A small humanoid's thigh links the hip's pitch servo to the knee servo, 66.5 mm below. The robot weighs 1.33 kg and drops into splits. 1,000 a year, one shape for both legs if possible.

Datum: hip pitch axis at the servo's middle; x down the straight leg, y forward, z along the axis.
- Hip hinge: at one end, z 22.5, a 19 mm horn with an 8.8 mm spigot and four 2 mm screws on a 14 mm circle; at the other an 8.8 mm bush. The other leg has them changed over.
- Between them a second servo and its fork reach down to x 31 and, with their screws, forward to y 15.2. The thigh swings 110° forward and 56° back past them.
- Knee servo's mount: flat top at x 54.5; M2 threads at y 2 and 10, z ±13.
- Torque: 0.6 N m in the split, 0.85 N m at stall.

The hip block fills the space between the hinge's two ends, so the thigh can be closed only in front of it and below it. I fold it from 1.5 mm 5052-H32: two cheeks 45 mm apart, joined by a web across the front. The web's inner face is at y 17, clear of the hinge screws at 15.2, and it begins only 30.5 mm down.

At the lower end each cheek turns in a tab of its own. The two tabs form the knee's seat at x 54.5, with two 2.6 mm holes each. They fold first, while the brake can still reach them; the cheeks follow.

Both cheeks have the same 9 mm eye and four horn holes, so the thigh fits either leg. At stall each horn screw carries 850 / (4 x 7) = 30 N. The eyes are reamed in line after folding.

Windows follow the outline and leave metal along the edges, where it resists bending best.

CAD program (FreeCAD, mm):

```python
"""Thigh."""

import math
import FreeCAD as App
import Part
from FreeCAD import Vector

T = 1.5  # the thigh's sheet
HEAVY = 2.0  # sheet of the knee servo's mount: the stall torque crosses its one fold
FOLD = 2 * T  # from a fold's outer face back to where the flat ends
CLEAR_2 = 2.2
WIDE_2 = 2.6  # where a fold's scatter lies between a screw and its thread
SERVO_W = 19
SPAN = 22.5  # half the room between the cheeks
WEB = SPAN - T  # half the flat between their folds
EYE, EYE_BORE = 9, 9  # the cheek's radius round the axis, and its hole
HORN_CIRCLE = 14
SEAT_SCREWS_X, SEAT_SCREWS_Z = (2, 10, 18), 13  # from the output's axis
SEAT_GAP = 0.5  # keeps the screws' tips off the servo's side
SEAT_BACK = SERVO_W / 2 + SEAT_GAP + HEAVY
THIGH = 66.5
THIGH_END = THIGH - SEAT_BACK
FRONT = 18.5
THIGH_WEB, THIGH_TABS, THIGH_TAB = (30.5, 54), (-1.5, 14), 11.5
THIGH_CHEEK = [(0, 0, "eye"), (-2.5, -15.2, 6), (12.5, -15.2, 8), (34.5, 0, 12), (49.5, -5.5, 4), (THIGH_END - FOLD, -5.5, 1), (THIGH_END - FOLD, FRONT - FOLD), (27.5, FRONT - FOLD), (21.5, 9.3, 4)]
THIGH_WINDOWS = [[(13.5, 3.6, 1.5), (7.5, -8, 2), (11.5, -10, 2), (23, -0.8, 2), (23, 3.6, 2)], [(28, 5.3, 1.5), (48, 5.3, 2), (48, 11.4, 2.5), (32.5, 11.4, 3), (28, 7.8, 1.5)]]
THIGH_WEB_WINDOW = (33, 12)

UP = Vector(0, 0, 1)


def spin(v, angle):
    """The vector turned about z, in degrees."""
    return App.Rotation(UP, angle).multVec(v)


def touch(point, centre, hand):
    """Where a line from the point touches the eye about that centre."""
    away = point - centre
    angle = hand * math.degrees(math.acos(EYE / away.Length))
    return centre + spin(away.normalize(), angle) * EYE


def outline(corners):
    """A face through corners (x, y), (x, y, radius) or (x, y, "eye"), listed anticlockwise if it has an eye."""
    at, turns = [Vector(c[0], c[1], 0) for c in corners], []
    kinds = [c[2] if len(c) > 2 else 0 for c in corners]
    for k, kind in enumerate(kinds):
        here, before, after = at[k], at[k - 1], at[(k + 1) % len(at)]
        if kind == "eye":
            start, end = touch(before, here, 1), touch(after, here, -1)
            turns.append((start, here + spin((end - start).normalize(), -90) * EYE, end))
            continue
        if not kind:
            turns.append((here,))
            continue
        back = ((touch(here, before, -1) if kinds[k - 1] == "eye" else before) - here).normalize()
        on = ((touch(here, after, 1) if kinds[(k + 1) % len(at)] == "eye" else after) - here).normalize()
        half = back.getAngle(on) / 2
        reach = kind / math.tan(half)
        turns.append((here + back * reach, here + (back + on).normalize() * (kind * (1 / math.sin(half) - 1)), here + on * reach))
    edges = []
    for last, turn in zip([turns[-1], *turns], turns):
        edges.append(Part.LineSegment(last[-1], turn[0]).toShape())
        if len(turn) > 1:
            edges.append(Part.Arc(*turn).toShape())
    return Part.Face(Part.Wire(edges))


def panel(corners, windows=(), holes=()):
    """One flat of a sheet piece: its outline less windows (lists of corners) and holes (x, y, diameter)."""
    flat = outline(corners).extrude(UP * T)
    cuts = [outline(window).extrude(UP * T) for window in windows]
    cuts += [Part.makeCylinder(d / 2, T, Vector(x, y, 0)) for x, y, d in holes]
    for cut in cuts:
        flat = flat.cut(cut)
    return flat


def oblong(x, y, wide, high, radius=0):
    return [(x + i * wide / 2, y + j * high / 2, radius) for i, j in ((-1, -1), (1, -1), (1, 1), (-1, 1))]


def tab(wide, long, radius=2):
    return [(-wide / 2, 0), (wide / 2, 0), (wide / 2, long, radius), (-wide / 2, long, radius)]


def horn_screws():
    return [(HORN_CIRCLE / 2 * math.cos(math.radians(a)), HORN_CIRCLE / 2 * math.sin(math.radians(a))) for a in range(0, 360, 90)]


def horn_holes():
    return [(0, 0, EYE_BORE), *[(u, v, CLEAR_2) for u, v in horn_screws()]]


def fold(start, end):
    """Folds the edge start-end of the near cheek, whose metal lies on its left, toward +z.
    Gives the fold and the next flat's placement: origin in the middle of the fold's far edge, y leading away."""
    a, b = Vector(start[0], start[1], -SPAN - T), Vector(end[0], end[1], -SPAN - T)
    along = (b - a).normalize()
    out = along.cross(UP)
    hinge = (a + b) * 0.5 + UP * FOLD
    strip = Part.Face(Part.makePolygon([a, b, b + UP * T, a + UP * T, a]))
    bend = strip.revolve(hinge, along * -1, 90)
    return bend, App.Placement(hinge + out * FOLD, App.Rotation(along * -1, UP, out * -1))


edge = THIGH_END - FOLD
half, over = (edge - THIGH_WEB[0]) / 2, THIGH_WEB[1] - edge
cheek = panel(THIGH_CHEEK, THIGH_WINDOWS, horn_holes()).translated(Vector(0, 0, -SPAN - T))
web = panel([(-half, -WEB), (half + over, -WEB, 0.8), (half + over, WEB, 0.8), (-half, WEB)], [oblong(0.5, 0, *THIGH_WEB_WINDOW[::-1], 2.5)])

web_fold, place = fold((edge, FRONT - FOLD), (THIGH_WEB[0], FRONT - FOLD))
web = web.transformed((place * App.Placement(Vector(0, WEB, 0), App.Rotation())).toMatrix())

# end tabs for the knee servo's seat
low, high = THIGH_TABS
holes = [((low + high) / 2 - v, WEB - SEAT_SCREWS_Z, WIDE_2) for v in SEAT_SCREWS_X[:2]]
tab_fold, place = fold((edge, low), (edge, high))
end_tab = panel(tab(high - low, THIGH_TAB), holes=holes).transformed(place.toMatrix())

near = cheek.multiFuse([web_fold, tab_fold, end_tab])
far = near.mirror(Vector(0, 0, 0), UP)

result = near.multiFuse([far, web]).removeSplitter()
Part.show(result)
```
